The mast of a wheeled glass lifter has a flat 12 mm steel cheek on its left, which needs an outer shell that closes it off and stiffens it sideways. Measured from the boom's pivot axis, forward and up, the cheek's upper corners lie at (402, -523), (27, 39), (-75, 21) and (103, -556) mm; from the first and last its edges run straight down into the machine's body, whose roof lies at -650. A 40 mm boss on the pivot axis stands 28 mm out from the cheek. Its end, and a set screw 21 mm out, must stay reachable. A 40 mm cylinder pin at (189, -357) is drawn out sideways for service. Crews lean on the shell and knock it with tools, in rain. 60 are needed a year.

The shell has to stand off the cheek to stiffen it, yet leave the pivot boss exposed. I fold it from 3 mm S355 sheet, which welds readily to the cheek; laser and brake need no tooling at 60 a year.

The flat face stands 34 mm out. Four flanges slope back to the cheek and land 4 mm inside its edge, which leaves a ledge for the fillet weld. Three slope at roughly 45 degrees. The top one runs back over 90 mm, so at the pivot it is still low and the boss and its set screw stand proud through a 50 mm hole. It is cut square to the sloping sheet, so a 45 mm hole would clear the boss by only 0.3 mm on its upper side, too little for folded and welded sheet. 50 mm leaves 2.6 mm, and the gap is sealed after painting.

A 44 mm hole in the face lets the 40 mm cylinder pin out; a push-in rubber plug keeps rain out of it between services. The bottom stays open, since it lies in the body. The short upright edge above it at the rear can't have a flange of its own, which would overlap its neighbour by over 3 mm in the flat sheet. Left open, that edge would be a slot 31 mm wide that rises 99 mm above the roof, and rain would run down it into the body. So a separate strip of 3 mm sheet, 42 mm wide and 98 mm long, closes it, sloping at 45 degrees from the face to the cheek. The roof is cut out square behind the shell, so rain would still get in through a three-cornered gap outside the strip. The strip therefore stands on a 3 mm plate of 39 by 34 mm, 1 mm proud of the roof, which covers that gap and laps 4 mm over the body's rear wall. The plate keeps 1.5 mm from the roof's edge, as the face does, so the roof still lifts off. Both pieces are welded to the shell and the cheek; the strip is drawn 0.5 mm short of the rear flange, and that seam is welded shut too. Bends have a 3 mm inner radius, and neighbouring flanges meet at narrow seams. These are drawn 0.5 mm open, with small reliefs at the face's corners, and must be welded shut before painting to keep rain out.

The part in OpenSCAD (millimetres):

```openscad
// Left mast fairing. x runs forward from the front axle, y to the left from the machine's middle, z up from the floor.
//
// The boom's pivot axis lies at PIVOT (x, z), the cheek's outer face at y = 74.

$fn = 96;

SEAM = 0.25;
CHEEK_Y = 62;
CHEEK_T = 12;
FAIRING_Y = 108;
FAIRING_T = 3;
MAST_FACE = [[-974, 690], [-747, 690], [-747, 812], [-1068, 1293], [-1124, 1283], [-974, 795]];
MAST_FLARE = [0, 33, 33, 90, 31, 31];
ROOF_PLATE = [39, 694];  // length back from the face, and underside; it laps the body's rear wall
PIVOT = [-1112, 1346];
PIVOT_BOSS_D = 40;
BOOM_ANGLE = 19;
PIVOT_V = 116;
LIFT_BASE = [295, -160];
LIFT_BASE_D = 40;
Y = [0, 1, 0];
BEND_R = FAIRING_T;  // inner radius
BEND_STEPS = 16;
EPS = 0.01;

function unit(v) = v / norm(v);
function xz(p, y = 0) = [p[0], y, p[1]];

lift_arm = LIFT_BASE - [0, PIVOT_V];
LIFT_PIN = PIVOT + [
    lift_arm[0] * cos(BOOM_ANGLE) + lift_arm[1] * sin(BOOM_ANGLE),
    lift_arm[1] * cos(BOOM_ANGLE) - lift_arm[0] * sin(BOOM_ANGLE)
];

// The corners of an anticlockwise polygon once each side has moved inward by its own amount.
function inset(points, backs) =
    let (n = len(points))
    [for (k = [0:n - 1])
        let (
            last = (k + n - 1) % n,
            before = unit(points[k] - points[last]),
            after = unit(points[(k + 1) % n] - points[k])
        )
        points[k] + (after * backs[last] - before * backs[k]) / cross(before, after)];

// the top facet's inner edge lies on the cheek
rim_y = CHEEK_Y + CHEEK_T
    + FAIRING_T * cos(atan((FAIRING_Y - CHEEK_Y - CHEEK_T - FAIRING_T) / max(MAST_FLARE)));
face = [for (p = MAST_FACE) xz(p, FAIRING_Y)];
rim = [for (p = inset(MAST_FACE, -MAST_FLARE)) xz(p, rim_y)];

// Flare k runs from side k of the face out to the rim. Its own frame starts at
// face[k], with x along the side, y towards the rim and z out of the skin.
function along(k) = unit(face[k + 1] - face[k]);
function normal(k) = unit(cross(face[k + 1] - face[k], rim[k] - face[k]));
function across(k) = cross(normal(k), along(k));
function on_flare(k, p) = [(p - face[k]) * along(k), (p - face[k]) * across(k)];

function bend_angle(k) = atan2(FAIRING_Y - rim_y, MAST_FLARE[k]);
function setback(k) = (BEND_R + FAIRING_T) * tan(bend_angle(k) / 2);
function seam(i, j) = FAIRING_T * tan(acos(normal(i) * normal(j)) / 2) + SEAM;

face_corners = inset(MAST_FACE, [0, setback(1), setback(2), setback(3), setback(4), 0]);
function flare_corners(k) = inset(
    [for (p = [face[k], face[k + 1], rim[k + 1], rim[k]]) on_flare(k, p)],
    [setback(k), k < 4 ? seam(k, k + 1) : 0, 0, k > 1 ? seam(k - 1, k) : 0]
);

// An arc from the top, clockwise, with a short straight run at each end.
function bend_line(r, angle) = [
    [-EPS, r],
    for (i = [0:BEND_STEPS]) r * [sin(angle * i / BEND_STEPS), cos(angle * i / BEND_STEPS)],
    r * [sin(angle), cos(angle)] + EPS * [cos(angle), -sin(angle)]
];
function reversed(list) = [for (i = [len(list) - 1:-1:0]) list[i]];

module frame(origin, x, y, z) {
    multmatrix([
        [x[0], y[0], z[0], origin[0]],
        [x[1], y[1], z[1], origin[1]],
        [x[2], y[2], z[2], origin[2]],
        [0, 0, 0, 1]
    ]) children();
}

module on_flare(k) {
    frame(face[k], along(k), across(k), normal(k)) children();
}

module face_plate() {
    translate([0, FAIRING_Y, 0])
        rotate([90, 0, 0])
            linear_extrude(FAIRING_T) polygon(face_corners);
}

module flare(k) {
    on_flare(k)
        translate([0, 0, -FAIRING_T])
            linear_extrude(FAIRING_T) polygon(flare_corners(k));
}

module bend(k) {
    root = [for (i = [k, k + 1]) on_flare(k, xz(face_corners[i], FAIRING_Y))[0]];
    edge = flare_corners(k);
    // relieved where two bends meet
    a = max(root[0], edge[0][0]) + (k > 1 ? FAIRING_T : 0);
    b = min(root[1], edge[1][0]) - (k < 4 ? FAIRING_T : 0);
    frame(face[k], cross(Y, along(k)), Y, along(k))
        translate([-setback(k), -BEND_R - FAIRING_T, a])
            linear_extrude(b - a)
                polygon(concat(
                    bend_line(BEND_R + FAIRING_T, bend_angle(k)),
                    reversed(bend_line(BEND_R, bend_angle(k)))
                ));
}

// The rear strip's outer skin runs from the face's upright edge to the cheek, a seam's width below the end of the rear flange
module rear_strip() {
    deep = FAIRING_T * sqrt(2);
    end = rim[5] - face[5];
    gap = [0, 0, 2 * SEAM];
    land = face[5] + end * ((FAIRING_Y - CHEEK_Y - CHEEK_T - deep) / -end[1]);
    foot = ROOF_PLATE[1] + FAIRING_T - EPS;
    top = face[5] + [EPS, 0, 0];
    strip = [[top[0], top[1], foot], [land[0], land[1], foot], land - gap, top - gap];
    polyhedron(
        points = concat(strip, [for (p = strip) p - Y * deep]),
        faces = [[3, 2, 1, 0], [4, 5, 6, 7], [0, 1, 5, 4], [1, 2, 6, 5], [2, 3, 7, 6], [3, 0, 4, 7]]
    );
}

module roof_plate() {
    translate([MAST_FACE[0][0] - ROOF_PLATE[0], CHEEK_Y + CHEEK_T, ROOF_PLATE[1]])
        cube([ROOF_PLATE[0] + EPS, FAIRING_Y - CHEEK_Y - CHEEK_T, FAIRING_T]);
}

// square to the slope, so it is narrower along the boss
module pivot_hole() {
    run = xz(PIVOT, FAIRING_Y) - face[3];
    centre = xz(PIVOT, FAIRING_Y - run * normal(3) / normal(3)[1]);
    on_flare(3)
        translate(on_flare(3, centre))
            cylinder(d = PIVOT_BOSS_D + 10, h = 10, center = true);
}

// way in for the lift cylinder's pin
module lift_pin_hole() {
    translate(xz(LIFT_PIN, FAIRING_Y))
        rotate([90, 0, 0])
            cylinder(d = LIFT_BASE_D + 4, h = 10, center = true);
}

difference() {
    union() {
        face_plate();
        for (k = [1:4]) {
            flare(k);
            bend(k);
        }
        rear_strip();  // welded in, its edges drawn up to the face and the cheek
        roof_plate();  // under the strip
    }
    pivot_hole();
    lift_pin_hole();
}
```
